A robot's gripper takes 28 mm vials from a rack where they stand at 40 mm pitch, and also handles their 32 mm caps. Design its finger; the two in a gripper should be interchangeable. The contact is made by bought steel pins, 4 mm in diameter and 24 long, with soft sleeves 5.7 mm across. They must reach 12 mm below the finger.

Sizes are from the jaw's front face and the gripper's centreline. The vial's axis lies 54 mm in front of the face. With the jaws at their middle setting, the face reaches from 5.5 to 22 mm off the centreline and is 12 mm high, with two M3 threads at 8.6 and 14.4 mm, at half height. From there a jaw can open by 5 mm and close by 5.5 mm. It pushes with 20 N. Twenty robots are built a year, each with one gripper. That makes 40 fingers a year.

Only thin pins fit between the vials, so the finger stays above them and just carries two pins. Its outline is flat, so it is laser cut from 12 mm 6061, the height of the jaw, then drilled, reamed for the pins and anodised. It is symmetrical about mid-thickness with holes right through, so the same piece turned over serves the other jaw.

The pins stand 9 mm either side of the vial's axis and 18.6 mm off the centreline, so they centre whatever they close on. They meet a cap after 2.0 mm of closing and a vial after 4.4 mm, which leaves 1.1 mm before the jaws touch. At the middle setting the sleeves clear the next vial by 6.4 mm. The pin holes are 3.98 mm for a press fit.

The foot is 7 mm thick under the screws. From it runs a bar 4.5 mm thick, bent by 20 N × 47 mm: 940 / (12 × 4.5² / 6) = 23 MPa, with about 0.1 mm of give at the vial.

The part in OpenSCAD (millimetres):

```openscad
// Finger. The finger at +Y; the other is the same piece, turned over.
//
// The jaw's front face is at X = 68 and the gripper's centreline at Y = 0. +Z is up, and the finger's underside is at Z = -40.

$fn = 96;
eps = 0.01;

DRIVEN = 0.02;
CLEARANCE = 3.4;

FLANGE_T = 10;
ADAPTER_T = 6;
JAW_X = 68;
GRIP_X = 122;
JAW_Y = 5.5;
GRIPPER_Z = -FLANGE_T - ADAPTER_T;
FINGER_Z = GRIPPER_Z - 24;
FINGER_T = 12;
FINGER_PIN = [9, 18.6];
FINGER_SCREWS = [8.6, 14.4];
FINGER_GRIP = 7;

out = 24;
inside = FINGER_PIN[1] - 3.5;

function unit(v) = v / norm(v);

// The points of an arc of radius r that rounds the corner p between a and b.
function rounded(a, p, b, r) =
    let (
        u = unit(a - p),
        v = unit(b - p),
        half = acos(u * v) / 2,
        centre = p + unit(u + v) * r / sin(half),
        from = p + u * r / tan(half) - centre,
        start = atan2(from[1], from[0]),
        turn = sign(cross(v, u)) * (180 - 2 * half),
        steps = ceil($fn * abs(turn) / 360)
    )
    [for (i = [0:steps]) centre + r * [cos(start + turn * i / steps), sin(start + turn * i / steps)]];

function flat(c) = [c[0], c[1]];

// A flat outline through corners [u, v] or [u, v, radius].
module outline(corners) {
    n = len(corners);
    polygon([
        for (i = [0:n - 1])
            let (c = corners[i])
            each len(c) == 3
                ? rounded(flat(corners[(i + n - 1) % n]), flat(c), flat(corners[(i + 1) % n]), c[2])
                : [c]
    ]);
}

difference() {
    translate([0, 0, FINGER_Z])
        linear_extrude(FINGER_T)
            outline([
                [JAW_X, JAW_Y],
                [JAW_X, out],
                [GRIP_X + 14, out, 3],
                [GRIP_X + 14, inside, 3],
                [GRIP_X - 15, inside, 4],
                [GRIP_X - 22, 19.5, 6],
                [JAW_X + FINGER_GRIP, 19.5, 2.2],
                [JAW_X + FINGER_GRIP, JAW_Y]
            ]);

    // The holes that hold the dowels.
    for (side = [-1, 1])
        translate([GRIP_X + side * FINGER_PIN[0], FINGER_PIN[1], FINGER_Z - eps])
            cylinder(d = 4 - DRIVEN, h = FINGER_T + 2 * eps);

    // The holes that screws pass through.
    for (y = FINGER_SCREWS)
        translate([JAW_X - eps, y, FINGER_Z + FINGER_T / 2])
            rotate([0, 90, 0])
                cylinder(d = CLEARANCE, h = FINGER_GRIP + 2 * eps);
}
```
